A self-driven carrier finds its stations by inductive switches that pass flags on the beam's steel web.

- Two M6 bolts, 120 apart, come through slots in the web and hold the flag.
- The switches are 12 mm barrels with a range of 10. Their faces pass 29 from the web and should run 4 from the flag.
- Two switches ride 200 apart. Both may be on only within 10 mm of the station, and the first must come on at least 200 before it.
- A second row of flags and switches runs 28 lower and must not be disturbed.
- The same piece marks the track's ends.
- 180 a year; damp air.

The length follows from the switches. At 220, a pair 200 apart is on together for 20 mm, which is 10 either side of the station. The first switch meets the flag 110 + 100 = 210 before it.

The web is steel too, so the flag must stand well off it. At 25 deep it leaves the 4 mm gap, while the bare web stays 29 away, far outside the switches' range. A width of 20 covers the 12 mm barrel with 4 to spare above and below, and keeps 8 clear of the next row.

That is a plain block of S235 flat bar, sawn to length. Two M6 holes are tapped through it, so it needs no nuts on the side where the switches pass.

The part in build123d (millimetres):

```python
"""Station flag."""

from build123d import *

FLAG_L = 220
FLAG_W = 20
FLAG_H = 25
FLAG_PITCH = 120
CUT, SIDES = Mode.SUBTRACT, (-1, 1)


def block(x0, x1, y0, y1, z0, z1, mode=Mode.ADD):
    with Locations(((x0 + x1) / 2, (y0 + y1) / 2, (z0 + z1) / 2)):
        Box(abs(x1 - x0), abs(y1 - y0), abs(z1 - z0), mode=mode)


def rods(d, points, z0, z1, plane=Plane.XY, mode=Mode.ADD):
    with Locations(*[plane.location * Pos(x, y, (z0 + z1) / 2) for x, y in points]):
        Cylinder(d / 2, abs(z1 - z0), mode=mode)


def holes(d, points, z0=-30, z1=30, plane=Plane.XY):
    rods(d, points, z0, z1, plane, CUT)


FLAG_SCREWS = [(x * FLAG_PITCH / 2, 0) for x in SIDES]

with BuildPart() as flag:
    block(-FLAG_L / 2, FLAG_L / 2, -FLAG_W / 2, FLAG_W / 2, 0, FLAG_H)
    holes(6, FLAG_SCREWS)

result = flag.part
```
